A tension spring must hang on a grooved plastic roller so that a fitter can put it on or take it off by hand, with the roller still on its pin. The groove's floor is 8 mm in diameter and 2 mm wide between rims of 13; the spring's hook is of 1.6 mm wire, and its centre must lie 9.6 mm from the roller's axis under a steady pull of 51 N. The link works in splashing water and moves with the rods of a fast robot, which carries 24 of them, so 7,200 are needed a year.

A single bent wire can be both link and clip. It is a C of 1.6 mm stainless spring wire, formed on a wire bender, thin enough for the 2 mm groove.

One bend has a centreline radius of 4.8, which lies on the 8 mm floor. The other has 3.2 and takes the spring's hook. Their centres are 8 apart, so the hook's wire sits at 8 + 3.2 - 1.6 = 9.6 from the roller's axis.

Each bend wraps 184°, which leaves a mouth of 7.5 mm between the wire's ends. The yoke therefore has to spring open by half a millimetre to pass the 8 mm floor, and then stays on by itself. Bends of 175° would leave a mouth of 8.7 mm: such a yoke slips over the floor with 0.7 to spare, and only the spring's pull keeps it on: slack, it can drop off.

The open side makes the back carry bending: 51 N × 4.8 mm on a 1.6 wire gives about 610 MPa, which calls for spring wire rather than soft stainless.

The model, in CadQuery:

```python
"""Spring yoke. Through the spring's hook on +y, and round the roller's groove at the origin."""

import math
import cadquery as cq

GROOVE_D = 8
SPRING_WIRE = 1.6
# each bend wraps more than half a turn, so that the mouth of 7.5 clicks over the groove's floor
YOKE_R, YOKE_NOSE, YOKE_L, YOKE_WRAP = (GROOVE_D + SPRING_WIRE) / 2, 3.2, 8, 184
YOKE_TAPER = math.degrees(math.asin((YOKE_R - YOKE_NOSE) / YOKE_L))


def on_arc(y, radius, angle):
    """The point at an angle on the bend centred at (0, y)."""
    a = math.radians(angle)
    return radius * math.cos(a), y + radius * math.sin(a)


side = 180 - YOKE_TAPER
start = side - YOKE_WRAP
nose = [on_arc(YOKE_L, YOKE_NOSE, start + YOKE_WRAP * i / 2) for i in range(3)]
wrap = [on_arc(0, YOKE_R, side + YOKE_WRAP * i / 2) for i in range(3)]

path = (
    cq.Workplane("XY")
    .moveTo(*nose[0])
    .threePointArc(nose[1], nose[2])
    .lineTo(*wrap[0])
    .threePointArc(wrap[1], wrap[2])
    .wire()
)

tangent = (-math.sin(math.radians(start)), math.cos(math.radians(start)), 0)
yoke = (
    cq.Workplane(cq.Plane(origin=(*nose[0], 0), xDir=(0, 0, 1), normal=tangent))
    .circle(SPRING_WIRE / 2)
    .sweep(path)
)

result = yoke
```
